A stack of these sheets, about 12 mm high, forms the core of an outer-rotor motor. Angles start at +x, radii at the axis.

- Boss inside the stack: 81.9 mm diameter, bonded to it. A groove of 2.4 mm radius, centred at radius 42.6 mm and 45°, fixes the stack's angle.
- Rotor outside: 42 magnets whose inner faces lie at 111 mm diameter; 900 rpm, so the field alternates at 315 Hz.
- Coils: 36, centred at 5° and every 10° from there, each of 13 turns. The wire is 0.96 mm over its enamel, on 0.2 mm of insulation, and is wound in from outside.
- Peak torque on the stack: 7.9 N m.
- The coils' heat leaves through the stack to the boss.
- 34 sheets in each motor, 17,000 a year.

At 17,000 a year a progressive die pays, and every sheet comes out alike. M270-35A, 0.35 mm thick, limits eddy losses at 315 Hz.

The outside is 110 mm, which leaves a 0.5 mm air gap. Teeth are 4 mm wide. The back iron between the 82 mm bore and the slot bottoms is 3.5 mm. It carries half a tooth's flux each way, for which 2 mm would do; the rest helps heat across to the boss.

The slots open through 2 mm mouths, twice the wire's width, so turns can be laid in. Tooth tips spread the flux and hold the coils in; they are 0.8 mm thick at the mouth. Slot bottoms have 0.6 mm corners, which spare the punch.

A round nose of 2.3 mm radius stands 0.7 mm into the bore under the tooth at 45°. It lies in the boss's groove with 0.1 mm to spare and clocks the stack while the bond cures.

The part in build123d (millimetres):

```python
"""Stator lamination."""

import math
from build123d import *

STATOR_KEY_R = 42.6
STATOR_KEY_ANGLE = 45
STATOR_KEY = 4.6
STATOR_BORE = 82
STATOR_OD = 110
LAMINATION_T = 0.35
STATOR_TEETH, TOOTH_W, BACK_IRON_D, SHOE_D, SLOT_MOUTH, PUNCH_R = 36, 4, 89, 107.6, 2, 0.3


def polar(r, angle):
    return r * math.cos(math.radians(angle)), r * math.sin(math.radians(angle))


def stator_slot():
    """Corners of the slot that lies on +x, from one side of its mouth round to the other."""
    half_pitch = 180 / STATOR_TEETH
    on_tooth = lambda r: polar(r, half_pitch - math.degrees(math.asin(TOOTH_W / 2 / r)))
    side = [(STATOR_OD / 2 + 1, SLOT_MOUTH / 2), (SHOE_D / 2 + 0.4, SLOT_MOUTH / 2), on_tooth(SHOE_D / 2 - 0.3), on_tooth(BACK_IRON_D / 2)]
    return side + [(x, -y) for x, y in reversed(side)]


def stator_bore():
    with BuildSketch() as bore:
        Circle(STATOR_BORE / 2)
        with Locations(polar(STATOR_KEY_R, STATOR_KEY_ANGLE)):
            Circle(STATOR_KEY / 2, mode=Mode.SUBTRACT)
    return bore.sketch


with BuildSketch() as slot:
    with BuildLine():
        Polyline(*stator_slot(), close=True)
    make_face()
    fillet(slot.vertices().group_by(Axis.X)[0], 2 * PUNCH_R)
with BuildPart() as lamination:
    with BuildSketch():
        Circle(STATOR_OD / 2)
        add(stator_bore(), mode=Mode.SUBTRACT)
        with PolarLocations(0, STATOR_TEETH):
            add(slot.sketch, mode=Mode.SUBTRACT)
    extrude(amount=LAMINATION_T, dir=(0, 0, 1))

result = lamination.part
```
